Design the body of a 150 g combat robot; it may weigh 34 g. Heights are from the arena floor, other positions from the middle of the axle. Two 32 x 7 mm wheels, middles 85.8 mm apart, turn at 16 mm height on gearmotors 12 wide and 10 high, whose faces lie 36.6 mm out. A 23 mm saw motor hangs 38.5 mm ahead, from a 2 mm plate with its underside at 26 mm. Below it, a bearing holder with a 26.7 mm spigot, 1.5 mm high, seats at 8.5 mm and brings in 377 N sideways. A battery of 19.5 x 47 x 9 mm lies across the rear, centred 23.5 mm behind the axle and 5 mm left; strikes throw it forward with 33 N. A flat lid seats at 28 mm. The nose may reach 75 °C. Five are needed a year.

Five a year rules out a mould, and 34 g rules out metal at this size. I print it in ABS, which stands 75 °C, floor down, with three-bead skins round a 30% core: about 32 g, against 39 g solid.

The floor is 1.3 mm and the side and rear walls are 4 mm. A 27 mm well clears the saw motor by 2 mm all round and takes the bearing holder's spigot, so the 377 N enters the body directly. Slots near the well's top let air through.

The wheel arches have a 21 mm radius and leave at least 4 mm round the tyres. Guards fore and aft reach 49 mm from the centre line, 2.6 mm beyond the wheels. A lip across the lower half of each side window stops the gearmotor's face.

Two ribs 3 mm thick and 3.2 mm high stand ahead of the battery. Sharing 33 N, they see about 8 MPa at the root.

CAD program (CadQuery, mm):

```python
"""Tub."""

import math
import cadquery as cq

WHEEL_D = 32
WHEEL_FACE = 46.4
SHAFT_PROUD = 0.2
AXLE_Z = WHEEL_D / 2
SAW_X = -38.5
TUB_Z, DECK_Z, WALL, EDGE, BED_EDGE = 8.5, 28, 4, 0.5, 0.4
FLOOR = 1.3
NOSE_TIP, NOSE_R, FLANK_R, BLEND = -56, 22, 30, 67
GUARD_Y, GUARD_R, GUARD_REAR, GUARD_REAR_R, ARCH_R, ARCH_Z = 49, 2.5, 22.3, 1.5, 21, 18
SIDE_Y, TAIL_X, TAIL_Y, TAIL_R = 36.5, 37.5, 30.5, 4
BAY_FRONT, BAY_R, MOUTH_Y = -20, 5, 22.5
LID_FRONT, LID_REAR, LID_BOSS_D, LID_PILOT, LID_DEEP = (-18.5, 31.25), (24, 36.5), 6, 1.8, 8
WELL_D, WELL_WALL, NOSE_WALL = 27, 1.2, 2.4  # the motor's well and the pockets beside it
POCKET_FRONT, BULKHEAD_X, RIB, LEAD_NOTCH = -36, -22.3, 1.2, (7, 3)
VENT, VENT_ANGLE = (16, 8, 4), 55  # the spinning bell draws air from the bay over the windings
LOCK_R, LOCK_ANGLE, LOCK_HOLE, LOCK_BOSS_D, LOCK_Z = 27.4, 34, 2.7, 6, 17  # a 2.5 mm pin dropped through this boss stands between two teeth and locks the saw
TAIL_SPACER_L = 5
TAIL_SCREW_L = 13
FLOOR_Z, BAY_Y, BAY_REAR, NOSE_X = TUB_Z + FLOOR, SIDE_Y - WALL, TAIL_X - WALL, NOSE_TIP + NOSE_R
PLATE_T = 2
PLATE_REAR = -19.7
SEAM_Y = 21.2
SEAM_GAP = 0.2
SEAM_R = 0.8
NOSE_SCREW = (-40.2, 16.75)
PLATE_Z = DECK_Z - PLATE_T
M2_CLEAR = 2.2
PAN_H = 1.6
PILOT = 1.7
SPOT_FACE_D = 4.4
N20_W = 12
N20_H = 10
SHAFT_L = 10
GEARBOX_Y = WHEEL_FACE + SHAFT_PROUD - SHAFT_L
BRACKET_Y = 18.7
EAR_X = 9.9
EAR_W = 6.4
LIP_W, LIP_T, LIP_NOTCH = 16, 1.4, 7  # a lip across the lower half of each window stops the gearbox's face
EAR_Y = BRACKET_Y + EAR_W / 2
WINDOW_PLAY = 0.2
BATTERY, BATTERY_AT = (19.5, 47, 9), (23.5, -5)
BATTERY_PAD = (16, 42, 1)
ESC_PAD = (10, 18, 1)
PAD_SQUEEZE, BATTERY_PLAY, END_RIB_H, LOW_RIB_H, LOW_RIB_L, LOW_RIB_Y = 0.3, 0.2, 7, 3.2, 4, 15.5
LOW_RIB_T, END_STOP_H = 3, 5  # stout ribs ahead of the pack, and a stop that runs to the side wall under its leads, hold it in a strike
CLAMP_T = 1.2
CLAMP_Y = 7
CLAMP_LEG_D = 6.4
CLAMP_LEG_Y = 3
TONGUE_W, TONGUE_L, TONGUE_PLAY = 9.5, 2, 0.2  # the clamp's rear edge hooks into the tail wall
BATTERY_Z = FLOOR_Z + BATTERY_PAD[2] - PAD_SQUEEZE
BATTERY_TOP, BATTERY_FRONT = BATTERY_Z + BATTERY[2], BATTERY_AT[0] - BATTERY[0] / 2
CLAMP_LEG = (BATTERY_FRONT - BATTERY_PLAY - CLAMP_LEG_D / 2, CLAMP_LEG_Y)
ESC_Y = -6
SWITCH = (11, 10, 6.4)
SWITCH_Y = 25.8
SWITCH_HOLES = (7.2, 6.2)
KEY_HOLE = 3.4
LIGHT_Y, LIGHT_Z, LIGHT_PROUD = 39, 17, 1.8  # its dome stands out of the right rear guard, beside the switch
LIGHT_D, LIGHT_L, LIGHT_RIM_D, LIGHT_RIM, LIGHT_LEG, LIGHT_PLAY = 3, 5.2, 3.8, 1, 4, 0.2
FUSE_AT, FUSE_D, FUSE_L, FUSE_BED, FUSE_PLAY = (-11.2, -1.5), 3.2, 11, 0.6, 0.2  # sleeved with both its joints, and bedded in a trough on the floor
SWITCH_Z = FLOOR_Z + SWITCH[1] / 2
FUSE_Z = FLOOR_Z + FUSE_BED + FUSE_D / 2


def polar(r, angle):
    return r * math.cos(math.radians(angle)), r * math.sin(math.radians(angle))


def both(x, y):
    return [(x, y), (x, -y)]


def at(x, y, z):
    return cq.Workplane("XY", origin=(x, y, z))


EARS = [(x, y) for x in (-EAR_X, EAR_X) for y in (-EAR_Y, EAR_Y)]
SWITCH_SCREWS = [(s * SWITCH_HOLES[0] / 2, -s * SWITCH_HOLES[1] / 2) for s in (-1, 1)]
LOCK_AT = (SAW_X + polar(LOCK_R, LOCK_ANGLE)[0], polar(LOCK_R, LOCK_ANGLE)[1])
GUARD_SLOPE = (TAIL_X - GUARD_REAR) / (GUARD_Y - TAIL_Y)
LIGHT_AT = cq.Plane((TAIL_X - (LIGHT_Y - TAIL_Y) * GUARD_SLOPE, LIGHT_Y, LIGHT_Z), xDir=(0, 0, 1), normal=(1, GUARD_SLOPE, 0))
FLANK = (NOSE_X - polar(NOSE_R + FLANK_R, BLEND)[0], polar(NOSE_R + FLANK_R, BLEND)[1])  # centre of the hollow flank


def hull_outline():
    """The body from above: round nose, hollow flanks, guards and tapered tail."""
    dx, dy = polar(1, 180 - BLEND)
    blend = (NOSE_X + NOSE_R * dx, NOSE_R * dy)
    guard = (FLANK[0] + math.sqrt(FLANK_R**2 - (GUARD_Y - FLANK[1]) ** 2), GUARD_Y)
    mx, my = polar(FLANK_R, -BLEND / 2)
    middle = (FLANK[0] + mx, FLANK[1] + my)
    return (
        at(0, 0, TUB_Z)
        .moveTo(blend[0], -blend[1])
        .threePointArc((NOSE_TIP, 0), blend)
        .threePointArc(middle, guard)
        .lineTo(GUARD_REAR, GUARD_Y)
        .lineTo(TAIL_X, TAIL_Y)
        .lineTo(TAIL_X, -TAIL_Y)
        .lineTo(GUARD_REAR, -GUARD_Y)
        .lineTo(guard[0], -GUARD_Y)
        .threePointArc((middle[0], -middle[1]), (blend[0], -blend[1]))
        .close()
    )


def plate_field(gap=0):
    """What lies ahead of the nose plate's rear edge and its two slanted seams."""
    run, y = PLATE_REAR - NOSE_TIP + 1, SEAM_Y + gap * math.sqrt(2)
    return (
        at(0, 0, PLATE_Z)
        .polyline([(PLATE_REAR, -y), (PLATE_REAR, y), (PLATE_REAR - run, y + run), (PLATE_REAR - run, -y - run)])
        .close()
    )


tub = hull_outline().extrude(DECK_Z - TUB_Z)
tub = tub.edges("|Z").filter(lambda e: abs(e.Center().y) > GUARD_Y - 0.01 and e.Center().x < 0).fillet(GUARD_R)
tub = tub.edges("|Z").filter(lambda e: abs(e.Center().y) > GUARD_Y - 0.01 and e.Center().x > 0).fillet(GUARD_REAR_R)
tub = tub.edges("|Z and >X").fillet(TAIL_R)
for s in (1, -1):  # wheel arches
    tub = tub.cut(cq.Workplane("XZ", origin=(0, s * SIDE_Y, ARCH_Z)).circle(ARCH_R).extrude(-s * GUARD_Y))
tub = tub.faces(">Z").edges().chamfer(EDGE)
tub = tub.faces("<Z").edges().chamfer(BED_EDGE)
tub = tub.cut(plate_field(SEAM_GAP).extrude(PLATE_T))

bay = (
    at(BAY_FRONT, 0, FLOOR_Z)
    .box(BAY_REAR - BAY_FRONT, 2 * BAY_Y, DECK_Z, centered=(False, True, False))
    .edges("|Z and >X")
    .fillet(BAY_R)
    .cut(at(0, 0, FLOOR_Z).pushPoints(both(*LID_FRONT)).circle(LID_BOSS_D / 2).extrude(DECK_Z))
)
tub = tub.cut(bay)
pocket = (  # the bay runs on under the nose plate
    at(POCKET_FRONT, 0, FLOOR_Z)
    .box(BAY_FRONT - POCKET_FRONT, 2 * MOUTH_Y, DECK_Z, centered=(False, True, False))
    .cut(at(0, 0, FLOOR_Z).pushPoints(both(*FLANK)).circle(FLANK_R + NOSE_WALL).extrude(DECK_Z))
    .cut(at(SAW_X, 0, FLOOR_Z).circle(WELL_D / 2 + WELL_WALL).extrude(DECK_Z))
)
tub = tub.cut(pocket)
# bulkhead that carries the weapon controller
bulkhead_h = PLATE_Z - VENT[2] - FLOOR_Z
tub = tub.union(at(BULKHEAD_X - RIB, ESC_Y, FLOOR_Z).box(RIB, ESC_PAD[1], bulkhead_h, centered=(False, True, False)))
tub = tub.union(at(SAW_X, 0, FLOOR_Z).box(BULKHEAD_X - SAW_X, LEAD_NOTCH[0], bulkhead_h, centered=(False, True, False)))
tub = tub.cut(at(SAW_X, 0, TUB_Z).circle(WELL_D / 2).extrude(DECK_Z))
# notch for the phase leads
tub = tub.cut(at(SAW_X, 0, PLATE_Z - LEAD_NOTCH[1]).box(PLATE_REAR - SAW_X, *LEAD_NOTCH, centered=(False, True, False)))
vent = at(SAW_X, 0, PLATE_Z - VENT[2]).box(*VENT, centered=(False, True, False))
for angle in (-VENT_ANGLE, VENT_ANGLE):
    tub = tub.cut(vent.rotate((SAW_X, 0, 0), (SAW_X, 0, 1), angle))
tub = (
    tub.edges("|Z")
    .filter(lambda e: e.Center().z > PLATE_Z and e.Center().x < PLATE_REAR)
    .filter(lambda e: abs(abs(e.Center().y) - SEAM_Y) < 2 * SEAM_R)
    .fillet(SEAM_R)
)

# lips
tub = tub.union(at(0, 0, TUB_Z).pushPoints(both(0, GEARBOX_Y)).rect(LIP_W, 2 * LIP_T).extrude(AXLE_Z - TUB_Z))
# windows for the N20's 12 x 10 gearbox
tub = tub.cut(
    at(0, 0, AXLE_Z - N20_H / 2).box(N20_W + 2 * WINDOW_PLAY, 2 * GEARBOX_Y, N20_H + WINDOW_PLAY, centered=(True, True, False))
)
tub = tub.cut(cq.Workplane("XZ", origin=(0, 0, AXLE_Z)).circle(LIP_NOTCH / 2).extrude(GUARD_Y, both=True))
# motor beds
tub = tub.union(
    at(0, 0, FLOOR_Z)
    .pushPoints(both(0, (BRACKET_Y + BAY_Y) / 2))
    .rect(N20_H - 2 * RIB, BAY_Y - BRACKET_Y)
    .extrude(AXLE_Z - N20_H / 2 - FLOOR_Z)
)

# the battery's pocket
end = (BATTERY[1] + RIB) / 2 + BATTERY_PLAY
tub = tub.union(
    at(BAY_REAR - BATTERY_PAD[0], BATTERY_AT[1] + end, FLOOR_Z).box(BATTERY_PAD[0], RIB, END_RIB_H, centered=(False, True, False))
)
tub = tub.union(
    at(BATTERY_FRONT, -BAY_Y, FLOOR_Z).box(
        LOW_RIB_L, BAY_Y + BATTERY_AT[1] - BATTERY[1] / 2 - BATTERY_PLAY, END_STOP_H, centered=False
    )
)
tub = tub.union(
    at(0, 0, FLOOR_Z)
    .pushPoints(both(BATTERY_FRONT - BATTERY_PLAY - LOW_RIB_T / 2, LOW_RIB_Y))
    .rect(LOW_RIB_T, LOW_RIB_L)
    .extrude(LOW_RIB_H)
)
# slot for the clamp's tongue
tub = tub.cut(
    at(BAY_REAR, CLAMP_Y, BATTERY_TOP - TONGUE_PLAY).box(
        TONGUE_L + TONGUE_PLAY, TONGUE_W + 2 * TONGUE_PLAY, CLAMP_T + TONGUE_PLAY, centered=(False, True, False)
    )
)
# the fuse's trough
tub = tub.union(
    at(*FUSE_AT, FLOOR_Z).box(FUSE_D + FUSE_PLAY + 2 * RIB, FUSE_L - 2 * RIB, FUSE_Z - FLOOR_Z, centered=(True, True, False))
)
tub = tub.cut(
    cq.Workplane("XZ", origin=(*FUSE_AT, FUSE_Z)).circle((FUSE_D + FUSE_PLAY) / 2).extrude(FUSE_L / 2, both=True)
)
tub = tub.union(at(*LOCK_AT, TUB_Z).circle(LOCK_BOSS_D / 2).extrude(LOCK_Z - TUB_Z))
tub = (
    tub.copyWorkplane(at(0, 0, LOCK_Z))
    .pushPoints([LOCK_AT])
    .cskHole(LOCK_HOLE, LOCK_HOLE + 2 * EDGE, 90, LOCK_Z - TUB_Z)
)

# the switch's seat, squared out of the bay's corner
tub = tub.cut(
    at(BAY_REAR - SWITCH[2], SWITCH_Y, FLOOR_Z).box(
        SWITCH[2], SWITCH[0] + 2 * WINDOW_PLAY, SWITCH[1] + WINDOW_PLAY, centered=(False, True, False)
    )
)
tail = cq.Workplane("YZ", origin=(TAIL_X, SWITCH_Y, SWITCH_Z))
tub = tub.copyWorkplane(tail).pushPoints([(0, 0)]).hole(KEY_HOLE, WALL)
tub = tub.copyWorkplane(tail).pushPoints(SWITCH_SCREWS).cboreHole(M2_CLEAR, SPOT_FACE_D, PAN_H, WALL)
# the light's rim stops on a shoulder
shoulder = LIGHT_PROUD - LIGHT_L + LIGHT_RIM
tub = tub.cut(cq.Workplane(LIGHT_AT).workplane(offset=shoulder).circle((LIGHT_D + LIGHT_PLAY) / 2).extrude(LIGHT_L))
tub = tub.cut(
    cq.Workplane(LIGHT_AT).workplane(offset=shoulder).circle((LIGHT_RIM_D + 2 * LIGHT_PLAY) / 2).extrude(-3 * LIGHT_LEG)
)

tub = tub.copyWorkplane(at(0, 0, FLOOR_Z)).pushPoints([*EARS, CLAMP_LEG]).hole(M2_CLEAR, FLOOR)
tub = tub.copyWorkplane(at(0, 0, DECK_Z)).pushPoints(both(*LID_FRONT) + both(*LID_REAR)).hole(LID_PILOT, LID_DEEP)
# for the nose plate above and the carrier below
tub = tub.copyWorkplane(at(0, 0, PLATE_Z)).pushPoints(both(*NOSE_SCREW)).hole(PILOT, PLATE_Z - TUB_Z)
# for the tail skid
tub = tub.cut(at(TAIL_X - WALL / 2, 0, TUB_Z).circle(PILOT / 2).extrude(TAIL_SCREW_L - TAIL_SPACER_L + 1))

result = tub
```
